Air enters a battery pack through its plastic front, which needs a face that stops fingers and looks finished. The front offers a recess of 125 × 426.6 mm, 0.8 mm deep, with a groove 2.1 mm wide and 4.1 mm deep along each long side, centred 61.35 mm from the middle. From each groove four slots, 8.5 × 1.9 mm, at 60 and 180 mm above and below the middle, go through to a ledge 6.4 mm behind the face. The face carries no load beyond a hand's push, lies over a lattice of ribs, and has to stay in place when the front is pulled off; it is used indoors, 4,000 a year.

Steel of 0.8 mm fills the recess flush, and at 124 × 425.6 mm the sheet keeps 0.5 mm free all round.

The openings are hexagons of 5.6 mm at 6.45 mm pitch, which leaves (5.6 / 6.45)² = 75% open within the pattern and stops a finger. The webs are 0.85 mm, no thinner than the sheet, so that they survive punching. With nearly 1,300 holes, a cluster punch saves most of the strokes. One lower corner stays blank, edged with half hexagons.

Flanges of 4 mm along both long sides drop into the grooves and keep the thin sheet flat. Eight lugs, 8 mm wide, run on from them through the slots and are folded over behind the ledge. This needs no screws or glue.

The material is DC01, powder coated after the flanges are bent and before the lugs are folded over.

The part in CadQuery (millimetres):

```python
"""Grille."""

import math
import cadquery as cq

HEIGHT = 440
BEZEL_D = 43
GRILLE_W = 124
GRILLE_H = 425.6
GRILLE_T = 0.8
GRILLE_FLANGE = 4
FACE_Y = GRILLE_T - BEZEL_D
LEDGE_Y = -36.6
LUG_ZS, LUG_W, LUG_L = (-180, -60, 60, 180), 8, 4
HEX, HEX_PITCH, HEX_COLUMNS, HEX_ROWS = 5.6, 6.45, 18, 75
ROW_PITCH = HEX_PITCH * math.cos(math.radians(30))
CORNER = (-3 * HEX_PITCH, -(32 + 2 / 3) * ROW_PITCH)  # where the blank corner's two edges meet


def strip(begin, finish, start, end, t):
    """Sheet whose middle runs along Y from begin, bends, and runs along -X to finish; from start to end in Z."""
    (x0, y0), (x1, y1) = begin, finish
    v = math.copysign(1, y1 - y0)
    cx, cy = x0 - 1.5 * t, y1 - v * 1.5 * t
    inner, outer = t, 2 * t
    k = math.sqrt(0.5)
    return (
        cq.Workplane("XY", origin=(0, 0, start))
        .moveTo(cx + outer, y0)
        .lineTo(cx + outer, cy)
        .threePointArc((cx + k * outer, cy + v * k * outer), (cx, cy + v * outer))
        .lineTo(x1, cy + v * outer)
        .lineTo(x1, cy + v * inner)
        .lineTo(cx, cy + v * inner)
        .threePointArc((cx + k * inner, cy + v * k * inner), (cx + inner, cy))
        .lineTo(cx + inner, y0)
        .close()
        .extrude(end - start)
    )


def honeycomb():
    """Centres of the whole hexagons, and centre and angle of the halves along the blank corner."""
    whole, halves = [], []
    for row in range(-(HEX_ROWS // 2), HEX_ROWS // 2 + 1):
        count = HEX_COLUMNS if row % 2 else HEX_COLUMNS - 1
        for i in range(count):
            x, z = (i - (count - 1) / 2) * HEX_PITCH, row * ROW_PITCH
            beside, above = x - CORNER[0], z - CORNER[1] + (x - CORNER[0]) * math.tan(math.radians(30))
            if max(beside, above) > 1:
                whole.append((x, z))
            elif max(beside, above) > -1:
                halves.append((x, z, -90 if beside > above else -30))
    return whole, halves


def opening(x, z, angle, corners):
    """Outline through successive corners of a hexagon, the first one at the given angle."""
    r = HEX / math.sqrt(3)
    angles = [math.radians(angle + 60 * k) for k in range(corners)]
    return cq.Wire.makePolygon(
        [cq.Vector(x + r * math.cos(a), FACE_Y, z + r * math.sin(a)) for a in angles], close=True
    )


def make_grille():
    """Honeycomb sheet, upright along Z. The front's face is at y = -43, and +Y leads into the pack.
    The lugs pass through the plastic front (the bezel) and are folded over behind its ledge."""
    t = GRILLE_T
    x, y, lug_y = (GRILLE_W - t) / 2, t / 2 - BEZEL_D, LEDGE_Y + t / 2
    rim = GRILLE_FLANGE - BEZEL_D

    rims = strip((x, rim), (0, y), -GRILLE_H / 2, GRILLE_H / 2, t).cut(
        cq.Workplane("XY").box(GRILLE_W - 4 * t, 4 * BEZEL_D, HEIGHT)
    )
    for z in LUG_ZS:
        rims = rims.union(strip((x, rim - t), (x - LUG_L, lug_y), z - LUG_W / 2, z + LUG_W / 2, t))
    rims = rims.mirror("YZ", union=True)

    whole, halves = honeycomb()
    openings = [opening(u, v, 90, 6) for u, v in whole] + [opening(u, v, a, 4) for u, v, a in halves]
    w, h = GRILLE_W / 2 - 2 * t, GRILLE_H / 2
    outline = cq.Wire.makePolygon(
        [cq.Vector(u, FACE_Y, v) for u, v in ((-w, -h), (w, -h), (w, h), (-w, h))], close=True
    )
    field = cq.Solid.extrudeLinear(cq.Face.makeFromWires(outline, openings), cq.Vector(0, -t, 0))
    return cq.Workplane(obj=field).union(rims, clean=False)


result = make_grille()
```
